A press-tending robot stands on a welded steel pedestal with four legs. Each leg needs a foot that spreads its load on a concrete floor and takes the anchors.

- The leg is a steel hollow section, 200 x 250 mm with a 6 mm wall, welded upright on the middle of the foot.
- Four M20 floor anchors stand at the corners of a rectangle centred on the leg: 170 mm along the leg's 200 side, 330 mm along its 250 side. They are drilled on site and may be 2 mm out.
- Load from the leg: up to 30 kN down, 10 kN up and 5 kN sideways.
- Each anchor is tightened to about 40 kN, and the floor may be uneven.
- Indoors, with oil and scale about.
- 1,200 a year.

Tightening the anchors loads this foot more than the robot does. On an uneven floor, two anchors pull one end down with 80 kN, 40 mm outside the leg's face. That is 3.2 kN m on a section 260 wide. At 20 mm thick the stress is 185 MPa, which S235 bears; at 15 mm it would be 328 MPa, which it doesn't.

The plate is 260 x 400 mm. It stands 30 mm proud of the leg at the sides, for the weld, and 75 mm at the ends, where the anchors need room for a nut and socket. The four holes are 24 mm, which gives an M20 anchor 2 mm of error each way. The four anchors press the plate down with 160 kN and the leg adds up to 30 kN, so a flat floor sees 1.8 MPa, which concrete bears easily.

It is a flat piece, so laser cutting gives outline and holes in one go and needs no tool of its own. The corners are rounded to 10 mm. It is painted with the frame after welding.

The model, in CadQuery:

```python
"""Foot plate."""

import cadquery as cq

M20_CLEAR = 22
FOOT_PLATE = (260, 400, 20)
ANCHORS = (170, 330)


result = (
    cq.Workplane("XY")
    .box(*FOOT_PLATE, centered=(True, True, False))
    .edges("|Z")
    .fillet(10)
    .faces(">Z")
    .workplane(origin=(0, 0, FOOT_PLATE[2]))
    .rarray(*ANCHORS, 2, 2)
    .hole(M20_CLEAR + 2)
)
```
